- Job: one of two arms that carry the rear axle of a small delivery robot, sticking out level from the welded aluminium frame.
- Datum: the end that joins the frame. It meets a 20 mm square cross tube there.
- A 20 mm square upright stands on top from 0 to 20 mm, with a gusset behind it up to 43 mm.
- The axle's cradle lies on top and is held by M6 screws at 57 and 83 mm. Nobody can reach inside with a spanner.
- A body shell is held by an M5 screw in the side, at 37 mm and mid-height. The same piece serves left and right.
- A motor's flange starts at 96.5 mm.
- Load: 1,050 N upward from the wheel, whose axis lies at 124.5 mm.
- Outdoors, in rain. 20 a year.

The stub is a short cantilever, welded at its root, so I use weldable 6061 square tube, sawn and drilled. Its 20 mm outside matches the tubes that it meets.

Beside a weld this alloy yields at about 110 MPa, and the nearer M6 hole lies only 14 mm past the gusset. There the lever to the wheel is 124.5 - 57 = 67.5 mm. With a 3 mm wall and a 9 mm hole for a rivet nut, the section modulus is 696 mm³, and the stress 1,050 x 67.5 / 696 = 102 MPa. A 2 mm wall would see 129 MPa.

Rivet nuts give thread in a closed tube. The side hole is drilled in both walls, so one piece serves both hands. The length is 95 mm: past the second screw, and 1.5 mm short of the motor.

The model, in CadQuery:

```python
"""Stub. x runs outward along the tube and the origin is its middle, so the end that joins the frame lies at x = -47.5."""

import cadquery as cq

TOWER_IN = 280
WALL = 3
TUBE = 20
STUB_WALL = 3
STUB_END = 378
FRAME_END = TOWER_IN + WALL
AXLE_BOLTS_X = (340, 366)
WELL_SCREW_X = 320
TOP = (0, 0, 1)
NEAR = (0, -1, 0)
FAR = (0, 1, 0)
NUT_M5 = (7, 8)
NUT_M6 = (9, 10)
STUB_MID = (FRAME_END + STUB_END) / 2
STUB = (2 * (STUB_MID - FRAME_END),
        [(x - STUB_MID, TOP, *NUT_M6) for x in AXLE_BOLTS_X] + [(WELL_SCREW_X - STUB_MID, face, *NUT_M5) for face in (NEAR, FAR)],
        STUB_WALL)


def frame_tube(length, drilled, wall):
    part = (
        cq.Workplane("YZ")
        .rect(TUBE, TUBE)
        .rect(TUBE - 2 * wall, TUBE - 2 * wall)
        .extrude(length / 2, both=True)
    )
    for x, face, d, sink in drilled:
        origin = cq.Vector(x, 0, 0) + cq.Vector(*face) * (TUBE / 2)
        plane = cq.Plane(origin=origin, xDir=(1, 0, 0), normal=face)
        part = (
            part.copyWorkplane(cq.Workplane(plane))
            .pushPoints([(0, 0)])
            .cskHole(d, sink, 90, depth=TUBE / 2)
        )
    return part


def make_stub():
    return frame_tube(*STUB)


result = make_stub()
```
